A 12 mm cable leaves a pool robot through a 30 mm hole in a plastic side plate. The hole is that large because the cable's 29 mm plug must pass through it first. This part then fills the gap and keeps the cable from chafing.

- The plate is 3 mm thick, and its outer face is the datum.
- The part must go on after the plug is fitted, without tools, and stay in the hole.
- The cable may bend to any side outside the plate.
- A clamp further in takes the cable's pull, and both sides of the plate are flooded, so no seal is needed.
- Chlorinated water and sun.
- Volume: 5,000 a year.

The plug is larger than the cable, so a closed ring could not be threaded on. The grommet is slit along one side, 1.2 mm wide, and opens round the cable. No seal is asked for, so the slit does no harm.

It is pressed from EPDM, which is flexible and stands up to pool water and sun. Two jaws in the mould form the groove for the plate: 30 mm across and 3 mm wide.

Behind the plate a lip of 33 mm holds it in. The lip tapers back to 30 mm over its last 2 mm, so that it can be pushed through by hand. Outside, a 36 mm flange covers the hole's edge. A neck reaches 8 mm out from the plate and keeps the bending cable off the hard plastic. The bore is 12 mm, like the cable.

CAD program (OpenSCAD, mm):

```openscad
// Grommet. Along z from the side plate's face. It is slit on its +x side, from the bore to the rim.

$fn = 96;

WALL = 3;
CABLE_D = 12;
GROMMET_D = 36;
GROMMET_HOLE = 30;
GROMMET_SLIT = 1.2;

eps = 0.01;
arc_steps = 16;

r = GROMMET_D / 2;
hole = GROMMET_HOLE / 2;

function unit(v) = v / norm(v);

// The points of an arc of radius r that rounds the corner p between a and b.
function arc(a, p, b, r) =
    let (
        u = unit(a - p),
        w = unit(b - p),
        d = unit(u + w),
        half = acos(u * w) / 2,
        centre = p + d * r / sin(half),
        middle = atan2(-d[1], -d[0]),
        sweep = -sign(cross(u, w)) * (90 - half)
    )
    [for (i = [0 : arc_steps])
        let (t = middle + sweep * (2 * i / arc_steps - 1))
        centre + r * [cos(t), sin(t)]];

// A closed outline through corners [u, v, radius]; the radius is optional.
function outline(corners) =
    let (n = len(corners), points = [for (c = corners) [c[0], c[1]]])
    [for (k = [0 : n - 1])
        each len(corners[k]) > 2
            ? arc(points[(k + n - 1) % n], points[k], points[(k + 1) % n], corners[k][2])
            : [points[k]]];

// A section [radius, height, corner radius] revolved about z.
module turned(section) {
    rotate_extrude()
        polygon(outline(section));
}

difference() {
    turned([
        [CABLE_D / 2, -WALL - 3],
        [hole, -WALL - 3],
        [hole + 1.5, -WALL - 1],
        [hole + 1.5, -WALL],
        [hole, -WALL],
        [hole, 0],
        [r, 0],
        [r - 0.5, 3.5, 2],
        [10, 4, 1],
        [9, 8, 1],
        [CABLE_D / 2, 8]
    ]);

    for (s = [1, -1])
        translate([0, s * 13.6, 2])
            cylinder(d = 3.6, h = 3);

    translate([0, -GROMMET_SLIT / 2, -10])
        cube([r + eps, GROMMET_SLIT, 20]);
}
```
